Please design the lower shell of the pod that joins a drone's motor to its arm. Origin: the motor's axis at the joint face; x outboard, z up.

- Upper shell: 88 mm round, with four M3 screws coming down at x = −85 and −74, y = ±24. A foam gasket lies between the shells.
- Arm: a 35 mm tube along x, its axis in the joint face, ending at x = −48. Both shells must squeeze it.
- Motor: two M4 × 20 screws go up at (17, ±25), their heads seated 2 mm below the joint.
- Speed controller: 44 × 33 mm, centred at x = −6, reaching down to z = −11, with wires at both ends.
- Spray rod: its flange, 22 × 38 mm, bolts under the pod at z = −25 with two M3 screws at (0, ±13.5).

At the peak thrust of 150 N the tube's end presses about 310 N on this shell. Spray gets in, and must get out. 12,000 a year.

This is a thin bowl with half a tube clamp on its side. At 12,000 a year it suits die casting in A380, parted at the joint face and painted.

The walls are 2 mm, with 2 to 2.5° of draft, and 1.5° on the wells for the motor screws. Two tall faces across the arm would drag in the die if they stood upright: the barrel's end, 20 mm deep, and the stop for the tube, 17.5 mm deep. So both lean 2.5°, the barrel's end from x = −92 at the joint to −91.1 at its lowest point, and the stop from x = −47.2 at the joint to −48 at its foot, where it meets the tube. The half barrel is 40 mm outside and 35 inside, so 2.5 mm of metal backs the tube where it presses hardest. Flanges 6 mm thick beside it are tapped M3, which puts the squeeze close to the tube.

The motor screws sit in wells 8 mm wide that rise from the floor to 2 mm below the joint. A short screw then reaches the motor, and the well's wall keeps spray out of the pod.

The floor alone is too thin for the rod's screws, so two bosses raise the thread to 6 mm. Two 4 mm holes at x = ±32 drain the floor, one at each end of the controller.

The model, in build123d:

```python
"""Pod bottom."""

import math
from build123d import *

CAST_DRAFT = 2.5
CLEAR = {3: 3.4, 4: 4.5, 5: 5.5, 6: 6.6}  # ISO 273 clearance holes
TUBE_D = 35
POD_D = 88
POD_WALL = 2
POD_DEPTH = 25
BARREL_X = -92
BARREL_D = 40
TUBE_STOP_X = -48
POD_EAR_Y, POD_EAR_END, POD_EAR_T = 28.5, -67, 6
POD_DRAINS, POD_DRAIN_D = [(-32, 0), (32, 0)], 4
POD_SCREWS = [(x, y) for x in (-85, -74) for y in (-24, 24)]
MOTOR_SCREWS = [(x, y) for x in (-17, 17) for y in (-25, 25)]
MOUNT_SCREW_Y = 13.5
MOUNT_BOSS_H = 4
X = Vector(1, 0, 0)
Z = Vector(0, 0, 1)
ON_FLOOR = (Align.CENTER, Align.CENTER, Align.MIN)
CUT = Mode.SUBTRACT


def tan(degrees):
    return math.tan(math.radians(degrees))


def outline(points, plane=Plane.XY, r=0, inset=0):
    """A polygon with rounded corners."""
    if sum(a[0] * b[1] - b[0] * a[1] for a, b in zip(points, points[1:] + points[:1])) < 0:
        points = points[::-1]
    with BuildSketch(plane) as sketch:
        Polygon(*points, align=None)
        if inset:
            offset(amount=-inset, kind=Kind.INTERSECTION)
        if r:
            fillet(sketch.vertices(), r)
    return sketch.sketch


def boss(at, way, d, length, draft=0, mode=Mode.ADD):
    """A round pad from a point, or from each of a list, along a direction; it narrows by its draft."""
    with Locations(*[Plane(point, z_dir=way) for point in (at if isinstance(at, list) else [at])]):
        if draft:
            Cone(d / 2, d / 2 - length * tan(draft), length, align=ON_FLOOR, mode=mode)
        else:
            Cylinder(d / 2, length, align=ON_FLOOR, mode=mode)


def bore(at, way, d, length, draft=0):
    boss(at, way, d, length, draft, CUT)


def at_height(points, z):
    return [(x, y, z) for x, y in points]


def pod_form(way, height, wall=0):
    """The round pod, from the joint face up or down."""
    draft = CAST_DRAFT if wall else CAST_DRAFT - 0.5
    boss((0, 0, 0), way, POD_D - 2 * wall, height, draft)


def pod_ears(z0, z1):
    """The flanges beside the barrel."""
    half = [(BARREL_X, POD_EAR_Y), (POD_EAR_END, POD_EAR_Y), (POD_EAR_END + 8, BARREL_D / 2 + 3), (-34, BARREL_D / 2 + 5)]
    plane = Plane((0, 0, z0), X, Z * (z1 - z0))
    extrude(outline(half + [(x, -y) for x, y in reversed(half)], plane, 2), abs(z1 - z0), taper=CAST_DRAFT)


def half_barrel(d, x0, x1):
    """The lower half of a round along the arm, with drafted ends; x0 and x1 are at the joint."""
    lean = d * tan(CAST_DRAFT)
    with BuildPart() as half:
        boss((x0, 0, 0), X, d, x1 - x0)
        extrude(outline([(x0, 0), (x1, 0), (x1 - lean, -d), (x0 + lean, -d)], Plane.XZ), d, both=True, mode=Mode.INTERSECT)
    return half.part


MOUNT_SCREWS = [(0, -MOUNT_SCREW_Y), (0, MOUNT_SCREW_Y)]
as_cast = False

floor = POD_WALL - POD_DEPTH
with BuildPart() as pod:
    pod_form(-Z, POD_DEPTH)
    fillet(pod.edges().sort_by(Axis.Z)[0], 4)
    add(half_barrel(BARREL_D, BARREL_X, -30))
    pod_ears(0, -POD_EAR_T)
    with BuildPart(mode=CUT) as room:
        pod_form(-Z, -floor, POD_WALL)
        fillet(room.edges().sort_by(Axis.Z)[0], 2)
        add(half_barrel(TUBE_D, BARREL_X - 2, TUBE_STOP_X + TUBE_D / 2 * tan(CAST_DRAFT)))  # the stop's foot meets the tube
        boss((TUBE_STOP_X, 0, 0), X, TUBE_D - 3, 20)
    boss(at_height(MOTOR_SCREWS[2:], 0), -Z, 11.5, -floor, -1.5)
    bore(at_height(MOTOR_SCREWS[2:], -POD_WALL), -Z, 8, POD_DEPTH, -1.5)
    bore(at_height(MOTOR_SCREWS[2:], 0), -Z, CLEAR[4], POD_WALL)
    boss(at_height(MOUNT_SCREWS, floor), Z, 7.5, MOUNT_BOSS_H, CAST_DRAFT)
    bore(at_height(POD_DRAINS, floor), -Z, POD_DRAIN_D, POD_WALL, -2 * CAST_DRAFT)
    if not as_cast:
        bore(at_height(MOUNT_SCREWS, -POD_DEPTH), Z, 3, POD_WALL + MOUNT_BOSS_H)
        bore(at_height(POD_SCREWS, 0), -Z, 3, POD_EAR_T)

result = pod.part
```
